The encoder at the back of a servo motor needs a closed, removable cover, 6,000 a year. Take the joint face as zero and measure rearwards. A 91.9 mm spigot stands 5.5 mm into the cover and carries an O-ring between 2 and 4 mm. The joint's outline is 100 mm across the flats, with corners recessed beyond 32.5 mm, an 8 mm root radius and 3 mm edge radii. Four M4 screws at (44, -26.5) and its quarter turns enter 9 mm of thread in the frame. Inside, a turning hub ends at 25.4 mm and a connector at 26 mm. A cable gland, M12 x 1.5 with 7 mm of thread, points to +X at y = -12, 18 mm from the joint. The whole may be 35 mm long. It meets oil mist, water jets and about 100 °C.

A deep cup with an uneven outline suits die casting in A380 at this volume. The outside has 0.5 degrees of draft and the inside 1.5. The cover is 30 mm long with a 3 mm roof, so the inside reaches 27 mm and clears the connector by 1 mm.

Only the mouth is turned: the joint face and a 92 mm bore for the spigot, with a shallow lead-in that eases the O-ring in. The screw heads sit on cast seats at 23 mm, which puts 7 mm of each M4 x 30 into the frame. The screws' cast holes narrow from 5.6 mm at the joint to 4.4 mm, and need no drilling. The other four lobes are cored out.

The side wall alone is too thin for the gland's thread, so a 16 mm wide pad inside thickens it. The pad runs down from the roof and draws with the core. A 19 mm spot face gives the gland's sealing ring a flat seat.

The model, in CadQuery:

```python
"""Rear cover.

z runs rearward from the joint face. COVER_Z, COVER_SEAT_Z, GLAND_Z and BODY_L are counted from the motor's front flange face, 142 mm ahead of the joint.
"""

import math
import cadquery as cq

FRAME = 100
LOBE = 32.5  # half of each flat side; the corners beyond it are recessed for the flange bolts
ROOT_R = 8
EDGE_R = 3
COVER_Z = 142
BODY_L = 172
DRAFT = 0.5  # on the outside of the die castings
CORE_DRAFT = 1.5  # on their inside
STOCK = 0.6  # cast on faces that are machined
LEAD_IN = 0.5
BOLT_X, BOLT_Y = 44, 26.5  # one hole in each of the eight lobes
COVER_SPIGOT_D, COVER_SPIGOT_L = 92, 5.5
COVER_WALL = 3
COVER_EDGE_R = 2
COVER_SEAT_Z, COVER_COUNTERBORE = 165, 7.5
GLAND_Y, GLAND_Z, GLAND_SEAT_X, GLAND_SEAT_D = -12, 160, 49.4, 19
GLAND_THREAD_L, GLAND_PAD_W = 7, 16


def lean(length, angle=CORE_DRAFT):
    """What a wall gains over that length by its draft."""
    return length * math.tan(math.radians(angle))


TIE_BOLTS = [(BOLT_X, BOLT_Y), (-BOLT_Y, BOLT_X), (-BOLT_X, -BOLT_Y), (BOLT_Y, -BOLT_X)]
COVER_SCREWS = [(x, -y) for x, y in TIE_BOLTS]


def round_piece(points):
    """A round piece about z, from the corners (r, z) of its half section."""
    return cq.Workplane("XZ").polyline(points).close().revolve(360, (0, 0, 0), (0, 1, 0))


def body_outline():
    """The square with recessed corners, as at the joint."""
    roots = cq.selectors.BoxSelector((-LOBE - 1, -LOBE - 1, -1), (LOBE + 1, LOBE + 1, 1))
    return (
        cq.Sketch()
        .rect(FRAME, 2 * LOBE)
        .rect(2 * LOBE, FRAME)
        .clean()
        .vertices(roots)
        .fillet(ROOT_R)
        .reset()
        .vertices(">X or <X or >Y or <Y")
        .fillet(EDGE_R)
        .reset()
    )


def core_pins(points, z, d, length, way):
    """Tapered pins of the die, d across at z, that reach up (way = 1) or down (way = -1)."""
    pin = cq.Solid.makeCone(d / 2, d / 2 - lean(length), length, cq.Vector(0, 0, 0), cq.Vector(0, 0, way))
    return cq.Workplane("XY", origin=(0, 0, z)).pushPoints(points).eachpoint(lambda loc: pin.moved(loc), True)


REACH = FRAME * 0.75  # beyond the cover's corners
COVER_L = BODY_L - COVER_Z
COVER_BORE = [(COVER_SPIGOT_D / 2 + LEAD_IN, 0), (COVER_SPIGOT_D / 2, 3 * LEAD_IN), (COVER_SPIGOT_D / 2, COVER_SPIGOT_L + LEAD_IN)]  # a shallow lead-in for the O-ring


def cast_rear_cover():
    room_r, roof, seat = COVER_SPIGOT_D / 2 - 0.4, COVER_L - COVER_WALL, COVER_L - BODY_L + COVER_SEAT_Z
    casting = (
        cq.Workplane("XY", origin=(0, 0, -STOCK))
        .placeSketch(body_outline())
        .extrude(COVER_L + STOCK, taper=DRAFT)
        .faces(">Z")
        .edges()
        .fillet(COVER_EDGE_R)
    )
    # the encoder's room
    room = round_piece([(0, -STOCK), (room_r, -STOCK), (room_r - lean(roof), roof), (0, roof)])
    casting = casting.cut(room.faces(">Z").edges().fillet(2))
    # a pad gives the gland's thread its whole length
    pad_l = GLAND_THREAD_L - 2
    pad_x = GLAND_SEAT_X - GLAND_THREAD_L - LEAD_IN + pad_l / 2
    pad = (
        cq.Workplane("YX", origin=(pad_x, GLAND_Y, roof + LEAD_IN))
        .placeSketch(cq.Sketch().rect(GLAND_PAD_W, pad_l).vertices().fillet(1.5))
        .extrude(roof + LEAD_IN - (GLAND_Z - COVER_Z - GLAND_PAD_W / 2), taper=CORE_DRAFT)
    )
    # the screws' counterbores and holes, and the cored lobes
    return (
        casting.union(pad)
        .cut(core_pins(COVER_SCREWS, COVER_L, COVER_COUNTERBORE + 0.4, COVER_L - seat, -1))
        .cut(core_pins(COVER_SCREWS, -STOCK, 5.6, seat + STOCK, 1))
        .cut(core_pins(TIE_BOLTS, -STOCK, 6.5, roof, 1))
    )


seat = cq.Workplane("YZ", origin=(GLAND_SEAT_X, GLAND_Y, GLAND_Z - COVER_Z))
cover = cast_rear_cover().cut(round_piece([(0, -1), (REACH, -1), (REACH, 0), *COVER_BORE, (0, COVER_BORE[-1][1])]))
# spot face and M12 x 1.5 thread for the encoder cable's gland
cover = cover.cut(seat.circle(GLAND_SEAT_D / 2).extrude(2)).cut(seat.circle(6).extrude(-12))

result = cover
```
